This beam, with its mirror image, joins the gearbox of a toy car to its steering head. It is the left one.

Datum: the rearmost hole, and the car's middle plane. All joints are ribbed pins for 5 mm holes with a 5 mm grip, on one level line.

- To the gearbox: holes at 0 and 10.5 mm forward. Here the beam's inner face stands 21 mm from the middle plane.
- To the steering head: holes at 54.5 and 84.5 mm. Here the inner face stands 14.5 mm from the middle plane.
- To a bracket on the outer side: holes at 64.5 and 74.5 mm.
- A spare hole for other models at 38 mm.

The car's turning front axle swings past, so stay within 8 mm ahead of the last hole. A child who leans on the car bends the beam with 0.7 N m where it leaves the gearbox. Indoor and summer outdoor use; 100,000 a year.

Seven holes on one line, but at two distances from the middle plane, make this a straight beam with one crank. It steps 6.5 mm sideways between 20.5 and 31.5 mm forward, clear of all holes.

It is injection moulded in ABS, 9 mm high and 5 mm thick, which equals the pins' grip. The outward side is hollow, with a 1.4 mm skin, 1.3 mm walls, both thicker along the crank, and a boss of 7.3 to 7.5 mm round each hole. The inner face stays flat for the joints. The mould's parting follows the cranked back.

The load bends the beam in its upright plane. The hollow section has about 50 mm³ of section modulus there, so 0.7 N m gives 14 MPa in the straight stretches, well under the strength of ABS. A 1.2 mm rib runs from the second gearbox hole to the spare one, through the crank.

The crank lies 31° askew, so 0.36 N m of the load twists it. With the skin and walls of the rest, its open section would have a torsion constant of about 16 mm⁴ and bear some 31 MPa of shear, where ABS yields at about 25. So between the second gearbox hole and the spare one the skin is 2.5 mm and the walls are about 2 mm, both grown into the hollow. That makes the torsion constant about 60 mm⁴, and the shear 360 N mm × 2.5 mm / 60 mm⁴ = 15 MPa.

The ends are rounded at 4.5 mm, which keeps the beam clear of the turning axle.

CAD program (OpenSCAD, mm):

```openscad
// Rail left.
//
// The origin is the rearmost hole, on the inner face there, 21 mm from the car's middle plane. x runs to the rear, y up, z outward.

$fn = 96;
eps = 0.01;

HOLE = 5;
BEAM_R = 4.5;
PLATE = 5;
WALL = 1.3;
SKIN = 1.4;
RIB = 1.2;
BOSS_D = 7.6;
DRAFT = 1;
CORE_DRAFT = 0.6;
LEAD_IN = 0.3;
COLLAR = 1.5;
FAR = 400;
CASE_W = 19.5;
RAIL_Z = 53;
RAIL_W = 14.5;
RAIL_REAR_W = CASE_W + COLLAR;
RAIL_PINS = [[-81, RAIL_Z], [-70.5, RAIL_Z]];
BRACKET_PINS = [[-145, RAIL_Z], [-135, RAIL_Z]];
HEAD_PEGS = [[-155, RAIL_Z], [-125, RAIL_Z]];
RAIL_SPARE = [-108.5, RAIL_Z];
RAIL_BENDS = [[-102, -RAIL_W], [-91, -RAIL_REAR_W]];
CRANK_SKIN = 2.5;  // from the second gearbox hole to the spare one, as the load twists the crank
CRANK_WALL = 2;

low = -RAIL_REAR_W - PLATE;
high = -RAIL_W;
holes = concat(RAIL_PINS, [RAIL_SPARE], BRACKET_PINS, HEAD_PEGS);
ends = [RAIL_SPARE, RAIL_PINS[0]];

function slope(length, angle = DRAFT) = abs(length) * tan(angle);

// z of the smooth face at a place on a level stretch.
function level(at) =
    abs(at.x - RAIL_BENDS[0].x) < abs(at.x - RAIL_BENDS[1].x) ? RAIL_BENDS[0].y : RAIL_BENDS[1].y;

// A round boss or pocket, d across at z0, narrowing to z1.
module boss(at, d, z0, z1, taper = DRAFT) {
    start = d / 2;
    end = d / 2 - slope(z1 - z0, taper);
    translate([at.x, at.y, min(z0, z1)])
        cylinder(h = abs(z1 - z0), r1 = z0 < z1 ? start : end, r2 = z0 < z1 ? end : start);
}

// A slot from one place to another, width across at z0, narrowing to z1 by the taper.
module pad(places, width, z0, z1, taper = DRAFT) {
    hull()
        for (at = places)
            boss(at, width, z0, z1, taper);
}

// The side view of all that lies deeper than depth under the cranked smooth face.
module under(depth) {
    offset(delta = -depth)
        polygon([
            [-FAR, -FAR], [FAR, -FAR],
            [FAR, RAIL_BENDS[1].y], RAIL_BENDS[1],
            RAIL_BENDS[0], [-FAR, RAIL_BENDS[0].y]
        ]);
}

module across() {
    rotate([90, 0, 0])
        linear_extrude(2 * FAR, center = true)
            children();
}

// The layer between two depths under the smooth face.
module layer(top, bottom) {
    across()
        difference() {
            under(top);
            under(bottom);
        }
}

// A pin hole right through, with a lead-in at the mouth and at the end.
module bore(at, mouth, end, d = HOLE) {
    r = d / 2;
    translate([at.x, at.y, 0])
        rotate_extrude()
            polygon([
                [0, mouth - eps],
                [r + LEAD_IN + eps, mouth - eps],
                [r, mouth + LEAD_IN],
                [r, end - LEAD_IN],
                [r + LEAD_IN + eps, end + eps],
                [0, end + eps]
            ]);
}

// The hollows behind the skin, between the bosses and ribs.
module pockets() {
    difference() {
        intersection() {
            pad([HEAD_PEGS[0], RAIL_PINS[1]], 2 * (BEAM_R - WALL), low - 0.1, high);
            across() under(SKIN);
        }
        for (at = holes)
            boss(at, BOSS_D - 0.3, low - 0.2, high, -CORE_DRAFT);
        pad(ends, RIB + 0.2, high, low - 0.2, CORE_DRAFT);
        for (way = [1, -1])
            translate([0, way * (BEAM_R - CRANK_WALL / 2), 0])
                pad(ends, CRANK_WALL + 0.2, high, low - 0.2, CORE_DRAFT);
    }
}

// A beam under a cranked face, cored from behind between its bosses and ribs.
module beam() {
    difference() {
        intersection() {
            pad([HEAD_PEGS[0], RAIL_PINS[1]], 2 * BEAM_R, low - eps, high + 1);
            layer(0, PLATE);
        }
        pockets();
    }
}

// The right rail, whose ribbed side looks outward.
module rail() {
    difference() {
        union() {
            beam();
            // thickens the skin along the crank; its ends and sides lie within the bosses and walls
            intersection() {
                pad(ends, BOSS_D - 0.6, low, high, 0);
                layer(SKIN / 2, CRANK_SKIN);
            }
        }
        for (at = holes)
            bore(at, level(at) - PLATE, level(at));
    }
}

mirror([0, 0, 1])
    translate([-RAIL_PINS[1].x, -RAIL_PINS[1].y, RAIL_REAR_W])
        rail();
```
